- Job: joins the servo that swings a small robot's arm fore and aft to the fork in which the arm swings sideways. Distances are from that sideways axis, toward the body.
- Servo horn: double arm, 28 long and 1.6 thick, hub 7, arms tapering from 5.6 to 4. Its outer face is at 17.2; it lies along the bar and must have no play. An M2 screw with a head 4 wide and 1.6 high holds it from the arm's side.
- Two fork ears, inner faces 36 apart, 12 wide. Each has two 2 mm tapping screws at 18.2, 8 apart, that enter 6 mm, and a tongue 4.4 wide, 1 high and 1.6 long at 15.4.
- The arm's servo cage turns between the ears and sweeps 14.2.
- Load: 0.18 N m from the servo at stall; 0.06 N m of tilt from a loaded arm held out.
- 100 a year, for indoor use.

Two things compete for the same few millimetres here: the horn on one side and the turning cage on the other.

The bar is PETG, 36 mm long, 12 wide and 5.6 thick, from 15.4 to 21 mm off the axis. The horn's pocket is cut from the body side down to 17.2. Small ribs stand 0.1 mm into each side of the horn and take out the play, and a flared mouth guides it in. Under it stays a 1 mm floor, which the centre screw clamps onto the horn; that clamp also resists the 0.06 N m of tilt.

The screw's head sinks 0.8 mm into the other face. Its top then stands at 14.6, which clears the cage by 0.4 mm.

A channel along the inner face takes the ears' tongues. It is filled over the middle 28.4 mm, where the horn needs its floor. The ear screws have 1.6 mm pilots, 7 mm deep. It prints with the horn's pocket upward, so the ribs come out clean. The 4.4 mm recess for the screw's head then faces the bed, and its roof is a ring round the 2.2 mm hole with nothing under it. Print it with support there, 0.8 mm high, and pick that out: plastic that sags into the recess would push the head toward the cage and use up the 0.4 mm.

The part in FreeCAD (millimetres):

```python
"""Shoulder bar."""

import math

import FreeCAD as App
import Part
from FreeCAD import Vector

HORN_TOP = 15.2
HORN_HUB, HORN_ROOT, HORN_TIP, HORN_REACH = 7, 5.6, 4, 14
PILOT = 1.6
CLEAR = 2.2
HEAD_ROOM = 4.4
FIT = 0.2
CRUSH, CRUSH_W, CRUSH_AT, HORN_LEAD_IN = 0.1, 2.4, 10.6, 0.6  # crush ribs stand this far into each side of a horn, at its hub and near its tip
HORN_FLOOR = 1  # the centre screw clamps this floor of the link onto the horn
FORK_W = 44
EAR_T = 4
EAR_W = 12
BAR_L = FORK_W - 2 * EAR_T
ROOT, BAR_T, BAR_R = 21, 5.6, 1.2
BAR_AT, BAR_FACE = ROOT - BAR_T / 2, ROOT - BAR_T
EAR_PITCH = 8
EAR_PILOT_DEEP = 7
EAR_SCREWS = [(BAR_AT, k * EAR_PITCH / 2) for k in (1, -1)]
CHANNEL_W, CHANNEL_DEEP = 5.6, 1.2
ARM_Y = 73.5
TORSO_W = 84.6
BEVEL = 0.6
SHOULDER_SINK = 1.2  # the flanges of the shoulder servos are let into the frame
SHOULDER_Y = TORSO_W / 2 - SHOULDER_SINK


def horn_outline(grow=0):
    """The closed wire round a horn with two arms along x."""
    tip = HORN_REACH - HORN_TIP / 2
    hub_r, root, tip_r = HORN_HUB / 2 + grow, HORN_ROOT / 2 + grow, HORN_TIP / 2 + grow
    # where the tapered side of an arm meets the hub
    slope = (root - tip_r) / tip
    x = (slope * root + math.sqrt(hub_r**2 * (1 + slope**2) - root**2)) / (1 + slope**2)
    y = root - slope * x
    return Part.Wire([
        Part.Arc(Vector(tip, -tip_r, 0), Vector(tip + tip_r, 0, 0), Vector(tip, tip_r, 0)).toShape(),
        Part.LineSegment(Vector(tip, tip_r, 0), Vector(x, y, 0)).toShape(),
        Part.Arc(Vector(x, y, 0), Vector(0, hub_r, 0), Vector(-x, y, 0)).toShape(),
        Part.LineSegment(Vector(-x, y, 0), Vector(-tip, tip_r, 0)).toShape(),
        Part.Arc(Vector(-tip, tip_r, 0), Vector(-tip - tip_r, 0, 0), Vector(-tip, -tip_r, 0)).toShape(),
        Part.LineSegment(Vector(-tip, -tip_r, 0), Vector(-x, -y, 0)).toShape(),
        Part.Arc(Vector(-x, -y, 0), Vector(0, -hub_r, 0), Vector(x, -y, 0)).toShape(),
        Part.LineSegment(Vector(x, -y, 0), Vector(tip, -tip_r, 0)).toShape(),
    ])


def horn_pocket(deep):
    """A horn's seat, with its floor at z = 0: a flared mouth, and crush ribs that leave the horn no play."""
    room = Part.Face(horn_outline(FIT)).extrude(Vector(0, 0, -deep))
    for x in (0, CRUSH_AT, -CRUSH_AT):
        room = room.cut(Part.makeBox(CRUSH_W, EAR_W, deep, Vector(x - CRUSH_W / 2, -EAR_W / 2, -deep)))
    room = room.fuse(Part.Face(horn_outline(-CRUSH)).extrude(Vector(0, 0, -deep))).removeSplitter()
    mouth = Part.makeLoft(
        [horn_outline(HORN_LEAD_IN - CRUSH - rise).translated(Vector(0, 0, rise - deep)) for rise in (0, HORN_LEAD_IN)],
        True,
        True,
    )
    return room.fuse(mouth).removeSplitter()


def channel_outline():
    """The groove along the inner face of a fork's bar."""
    half, floor = CHANNEL_W / 2, CHANNEL_DEEP
    points = [(BAR_FACE, -half), (BAR_FACE + floor, floor - half), (BAR_FACE + floor, half - floor), (BAR_FACE, half), (BAR_FACE, -half)]
    return Part.Face(Part.makePolygon([Vector(x, y, -BAR_L / 2) for x, y in points]))


def ear_pilots():
    """Where the two ears' screws enter the ends of a bar."""
    return [(Vector(x, y, k * BAR_L / 2), Vector(0, 0, -k)) for x, y in EAR_SCREWS for k in (1, -1)]


def make_shin_bar():
    bar = Part.makeBox(BAR_T, EAR_W, BAR_L, Vector(BAR_FACE, -EAR_W / 2, -BAR_L / 2))
    bar = bar.makeFillet(BAR_R, [e for e in bar.Edges if abs(e.Length - BAR_L) < 1e-6 and e.CenterOfMass.x < BAR_AT])
    bar = bar.makeChamfer(BEVEL, [e for e in bar.Edges if abs(e.Length - BAR_L) < 1e-6 and e.CenterOfMass.x > BAR_AT])
    bar = bar.cut(channel_outline().extrude(Vector(0, 0, BAR_L)))
    for point, direction in ear_pilots():
        bar = bar.cut(Part.makeCylinder(PILOT / 2, EAR_PILOT_DEEP, point, direction))
    return bar


floor = ARM_Y - SHOULDER_Y - HORN_TOP  # from the roll axis to the face of the pitch servo's horn
part = make_shin_bar()

# floor over the horn
horn_l = 2 * (HORN_REACH + FIT)
part = part.fuse(Part.makeBox(floor - BAR_FACE, CHANNEL_W, horn_l, Vector(BAR_FACE, -CHANNEL_W / 2, -horn_l / 2))).removeSplitter()

pocket = horn_pocket(ROOT - floor)
pocket.Placement = App.Placement(Vector(floor, 0, 0), App.Rotation(Vector(0, 1, 0), -90))
part = part.cut(pocket)

part = part.cut(Part.makeCylinder(CLEAR / 2, BAR_T, Vector(BAR_FACE, 0, 0), Vector(1, 0, 0)))
part = part.cut(Part.makeCylinder(HEAD_ROOM / 2, floor - HORN_FLOOR - BAR_FACE, Vector(BAR_FACE, 0, 0), Vector(1, 0, 0)))

result = part.removeSplitter()
Part.show(result)
```
